Front wall for the half of a granulator's cutting chamber that tilts back for cleaning. Positions are x from the middle and height above the deck.
- It is welded to 15 mm side walls (inner faces x ±152) and a top plate (underside 172). This wall must not rest on the deck.
- Two M20 screws steady the chamber against a knife seat 10 behind this wall: x -107, height 52.9; x 107, height 43.5.
- A 3 kN hook latch has M5 screws at x -225 and -167, height 51. It pulls 22 in front of this wall, and its foot ends 10 below the screws.
- A 12 mm lock spindle turns at x 177, height 124, with washers of 18 and 19 on the wall's two faces. The seams to the right side wall, and to the gusset in front of it, stop 25 short of the spindle.
- Two windows, x 178 to 210 on either side and height 62 to 110, show the lock's hook on its pin at the right and the chamber's safety switch at the left.
- A lock block is welded on in front, x ±24, height 2 to 67.
- An interlock has M4 screws at x -72 and -52, height 19. Its 5.6 cable enters at x -52, height 50, and slides in 22 from the left with it.
- A riveted name plate is centred at x 81.5, height 123.
- The belt guard is at x -238. 200 a year.

Nearly everything that locks the chamber pulls or pushes on this wall, so it is a plain S235 plate 15 thick. That thickness gives the steady screws their thread and the spindle a bearing 15 long, with no welded bosses. The latch's 3 kN puts 1,500 N / 14.2 mm² = 106 MPa of shear on each M5 screw. It also levers the latch's foot about its lower edge: 3,000 N x 22 / 10 / 2 = 3,300 N, or 232 MPa of tension in each. Together that is √(232² + 3 x 106²) = 296 MPa, under half the 640 MPa at which a grade 8.8 screw yields.

The plate is 470 wide, which takes in the latch's outer screw and leaves 3 to the belt guard. Its foot hangs 1 above the deck, so it can't keep the side walls from seating.

The outline, two windows of 32 x 48 and the cable's slot are laser cut. The slot is 32 x 12, because the interlock slides in sideways with its cable already through the wall.

Threads, spindle hole and rivet holes are made after welding. The spindle's hole comes within 4 of a side wall, where the weld's heat would pull a finished bore out of true. The plate is painted with the chamber, its threads and the spindle's hole masked: the spindle has only 0.03 of play a side, which paint would fill.

The model, in build123d:

```python
"""Chamber front. z counts from the floor, with the deck at z 480; y runs to the rear, with the wall's front face at y -220."""

from math import acos, radians, sin, tan
from build123d import *

BASE_TOP = 465
PLATE_T = 15
DECK_Z = BASE_TOP + PLATE_T
BED_Z = DECK_Z + 1
BEARING_H = 57.2
AXIS_Z = BED_Z + BEARING_H
SLANT = 2.5
BED_KNIFE_T = 20
SEAT_BACK = 195
STEADY_X = 107
CHAMBER_X, CHAMBER_Y, CHAMBER_FOOT, CHAMBER_TOP = 235, 220, DECK_Z + 1, 652
CHAMBER_IN = CHAMBER_Y - PLATE_T
NAME_PLATE = (81.5, 603)
RIVET_D = 3
NAME_PLATE_RIVETS = [(NAME_PLATE[0] + x, NAME_PLATE[1] + z) for x in (-46, 46) for z in (-37.5, 37.5)]
WINDOW_X, WINDOW_Z = (178, 210), (542, 590)
SWITCH_SCREWS = [(x, 499) for x in (-72, -52)]
LEAD_EXIT = (-52, 530)
LEAD_HOLE = 12
LEAD_SLOT = 20
CAM_LOCK = (177, 604)
SPINDLE_D = 12
LATCH = (-196, -242, 535)
LATCH_SCREW = 29
LATCH_SCREWS = [(LATCH[0] + s * LATCH_SCREW, LATCH[2] - 4) for s in (-1, 1)]


def rounded_corners(points):
    """For each corner (u, v) or (u, v, radius), its point or the three points of its arc."""
    corners, arcs = [Vector(*p[:2]) for p in points], []
    for k, (point, here) in enumerate(zip(points, corners)):
        radius = point[2] if len(point) > 2 else 0
        if not radius:
            arcs.append([here])
            continue
        back, on = (corners[k - 1] - here).normalized(), (corners[(k + 1) % len(points)] - here).normalized()
        half = acos(back.dot(on)) / 2
        leg = radius / tan(half)
        arcs.append([here + back * leg, here + (back + on).normalized() * (radius / sin(half) - radius), here + on * leg])
    return arcs


def outline(points):
    """A face from corners (u, v) or (u, v, radius)."""
    arcs, edges = rounded_corners(points), []
    for arc, following in zip(arcs, arcs[1:] + arcs[:1]):
        if len(arc) == 3:
            edges.append(Edge.make_three_point_arc(*arc))
        if (following[0] - arc[-1]).length > 1e-6:
            edges.append(Edge.make_line(arc[-1], following[0]))
    return Face(Wire(edges))


def rect(u0, u1, v0, v1, radius=0):
    return outline([(u0, v0, radius), (u1, v0, radius), (u1, v1, radius), (u0, v1, radius)])


def window(centre, size, radius=0):
    return rect(centre[0] - size[0] / 2, centre[0] + size[0] / 2, centre[1] - size[1] / 2, centre[1] + size[1] / 2, radius)


def discs(d, *centres):
    return [Pos(*c) * Face(Wire.make_circle(d / 2)) for c in centres or [(0, 0)]]


def pad(axis, sketch, start, end, mode=Mode.ADD, frame=Location()):
    """Extrudes a sketch along an axis; it is drawn in (y, z) for X, (x, z) for Y and (x, y) for Z."""
    plane, way = {"X": (Plane.YZ, 1), "Y": (Plane.XZ, -1), "Z": (Plane.XY, 1)}[axis]
    plane = Plane(frame * plane.offset(way * start).location)
    faces = sketch if isinstance(sketch, list) else [sketch]
    extrude([plane.location * face for face in faces], amount=way * (end - start), dir=plane.z_dir, mode=mode)


def cut(axis, sketch, start, end, frame=Location()):
    pad(axis, sketch, start, end, Mode.SUBTRACT, frame)


AXIS = Pos(0, 0, AXIS_Z)
BED_SLANT = Pos(BED_KNIFE_T / 2 * sin(radians(SLANT)), 0, 0) * Rot(0, SLANT, 0)
STEADY_SCREWS = [(AXIS * BED_SLANT * Pos(x, -SEAT_BACK, -BED_KNIFE_T / 2)).position for x in (-STEADY_X, STEADY_X)]

span, (x, z) = (-CHAMBER_Y, -CHAMBER_IN), LEAD_EXIT
with BuildPart() as p:
    pad("Y", rect(-CHAMBER_X, CHAMBER_X, CHAMBER_FOOT, CHAMBER_TOP), *span)
    cut("Y", [rect(s * WINDOW_X[0], s * WINDOW_X[1], *WINDOW_Z, 2) for s in (-1, 1)], *span)
    cut("Y", discs(20, *[(a.X, a.Z) for a in STEADY_SCREWS]), *span)  # these screws bear on the knife seat, and take up the hinge's play
    cut("Y", discs(SPINDLE_D, CAM_LOCK), *span)
    cut("Y", discs(4, *SWITCH_SCREWS) + discs(5, *LATCH_SCREWS) + discs(RIVET_D, *NAME_PLATE_RIVETS), *span)
    cut("Y", window((x - LEAD_SLOT / 2, z), (LEAD_SLOT + LEAD_HOLE, LEAD_HOLE), LEAD_HOLE / 2), *span)  # the interlock slides into its block with its cable in this slot

result = p.part
```
